Four of these lie on the sea around a drifting float. Each carries a solar panel and gives the float its reserve of lift. Datum: hinge axis, x outwards, in mm.

- It must displace at least 0.45 litre and weigh under 0.25 kg, and may not break up into floating plastic crumbs.
- It sits in a shoe: end wall at x = 11.8, side lips 91 apart, M5 screws at (29, ±31) and (78, ±31) with nuts below.
- The shoe's middle part, 34 wide, stands up through the arm as far as x = 88.
- Panel on top: 324 × 80 from x = 38, held by 3.5 × 16 tapping screws at x = 44 and 356, y = ±34. Its box, 30 × 16 × 10, hangs below it from x = 54.
- The tip may reach x = 409: the float may be 950 across, and the hinge axis lies 66 from its centre.
- Load: 25 N upwards at the tip.
- A year in salt water; 6,000 a year.

Solid wood gives lift without a shell that can leak, and takes screws directly. I choose cedar for its low weight. The board is 397 × 89 × 16 mm, about 0.51 litre and 0.19 kg. It is quarter-sawn, so it swells only about 1.3 mm across, and the lips leave 2.

A router cuts the outline and a slot 36 wide and 90 long for the shoe and the panel's box. The edges are rounded by 1.5 mm. Two dips in epoxy varnish seal end grain and holes.

The root screws are countersunk. The outer pair takes the lever of the tip load, 75 N each, so it sits in 16 mm counterbores with room for 15 mm washers, which press on the wood with 0.5 MPa. The counterbores are 4.5 deep, to keep the heads under the panel. That section is the weakest: 25 N at 331 mm bends it to about 7 MPa.

The model, in CadQuery:

```python
"""Arm. Quarter-sawn cedar, sealed all over; the panel's screws are driven wet with sealant. With 25 N on its tip each clamp screw's washer presses on it with 0.5 MPa; wet, it bears 1.7."""

from math import radians, tan
import cadquery as cq

SIDES = (1, -1)
M5_CLEAR = 5.5
ARM_L, ARM_W, ARM_T, ARM_ROOT, ARM_TOP = 397, 89, 16, 12, 14
ARM_CORNER_R, ARM_EDGE_R = 2.5, 1.5
ARM_UNDER = ARM_TOP - ARM_T
SLOT_W = 36
SLOT_L, DRAIN_X, DRAIN_D = 90, 112, 5  # under the panel
ROOT_SCREW_X = 29
ROOT_SCREW_Y = 31
ROOT_SINK_D = 10.4
CLAMP_SCREW_X, CLAMP_BORE_D, CLAMP_BORE_DEPTH = 78, 16, 4.5  # under the panel
PANEL_X = 38
PANEL_L = 324
PANEL_HOLES_L, PANEL_HOLES_W = 312, 68
PANEL_PILOT_D = 2.3
PANEL_PILOT_L = 13.5
PANEL_MID = PANEL_X + PANEL_L / 2


def drilled(d, depth, angle=140):
    """A blind hole from z = 0 downward, with the drill's point."""
    tip = -depth - d / 2 / tan(radians(angle / 2))
    return (
        cq.Workplane("XZ")
        .polyline([(0, 0), (d / 2, 0), (d / 2, -depth), (0, tip)])
        .close()
        .revolve(360, (0, 0, 0), (0, 1, 0))
    )


ROOT_SCREWS, CLAMP_SCREWS = ([(x, s * ROOT_SCREW_Y) for s in SIDES] for x in (ROOT_SCREW_X, CLAMP_SCREW_X))
PANEL_SCREWS = [(PANEL_MID + sx * PANEL_HOLES_L / 2, sy * PANEL_HOLES_W / 2) for sx in SIDES for sy in SIDES]

root = cq.Workplane("XY", origin=(ARM_ROOT, 0, ARM_UNDER))
slot = root.slot2D(2 * SLOT_L, SLOT_W).extrude(ARM_T)

arm = (
    root.box(ARM_L, ARM_W, ARM_T, centered=(False, True, False))
    .cut(slot)
    .edges("|Z and (<X or >X)")
    .fillet(ARM_CORNER_R)
    .edges("<Z or >Z")
    .fillet(ARM_EDGE_R)
)

arm = (
    arm.faces(">Z")
    .workplane(origin=(0, 0, ARM_TOP))
    .pushPoints(ROOT_SCREWS)
    .cskHole(M5_CLEAR, ROOT_SINK_D, 90)
    .pushPoints(CLAMP_SCREWS)
    .cboreHole(M5_CLEAR, CLAMP_BORE_D, CLAMP_BORE_DEPTH)
    .pushPoints([(DRAIN_X, 0)])
    .hole(DRAIN_D)
)

pilot = drilled(PANEL_PILOT_D, PANEL_PILOT_L, angle=118)
for x, y in PANEL_SCREWS:
    arm = arm.cut(pilot.translate((x, y, ARM_TOP)))

result = arm
```
